Inside a mains control box, bundles of wires cross from the sockets to the switchgear and need something in mid-air to be tied to, so that they stay off terminals and circuit board. Two identical supports run the full 364 mm between the inner faces of the box's front and back walls, which are 2 mm sheet with a 4.5 mm hole for an M4 × 10 screw at each end of each support; one lies 176 mm above the box's underside and the other 320 mm. Cable ties must close round the support anywhere along it without a sharp edge touching the insulation, and it must stand a 50 N tug at its middle while the wires are being tied; 60 are needed a year.

Ties should go on anywhere and find no edge, so the support is a round bar, cut to 364 mm to fit exactly between the walls. Each end has an M4 thread 10 mm deep. The M4 × 10 screw loses 2 mm in the wall and engages over 8 mm.

I choose 8 mm diameter. A 50 N tug in the middle gives 50 × 364 / 4 = 4,550 N mm, and with a modulus of 50 mm³ that is 90 MPa, well within what 6061-T6 bears. A 6 mm bar would see 215 MPa and leave only 1 mm of metal round the M4 thread, against 2 mm here.

The bar is sawn from stock and tapped in a jig. It stays uncoated, since it lives in a dry box.

The model, in OpenSCAD:

```openscad
// Lacing bar.

$fn = 96;

PITCH = 0.7;  // M4
CORE = 3.3;   // M4 tap drill
SHEET = 2;
CONTROL_CASE = [172, 368, 417, 2];
LACING_D = 8;
eps = 0.01;

length = CONTROL_CASE[1] - 2 * SHEET;

// A hole that goes down from z = 0; a tapped hole has its thread's major diameter.
module drill(d, depth) {
    translate([0, 0, -depth])
        cylinder(d = d, h = depth + eps);
}

// Blind tapped hole: the core is drilled three pitches deeper than the thread.
module tap(m, depth) {
    drill(m, depth);
    drill(CORE, depth + 3 * PITCH);
}

difference() {
    cylinder(d = LACING_D, h = length);
    mirror([0, 0, 1]) tap(4, 10);
    translate([0, 0, length]) tap(4, 10);
}
```
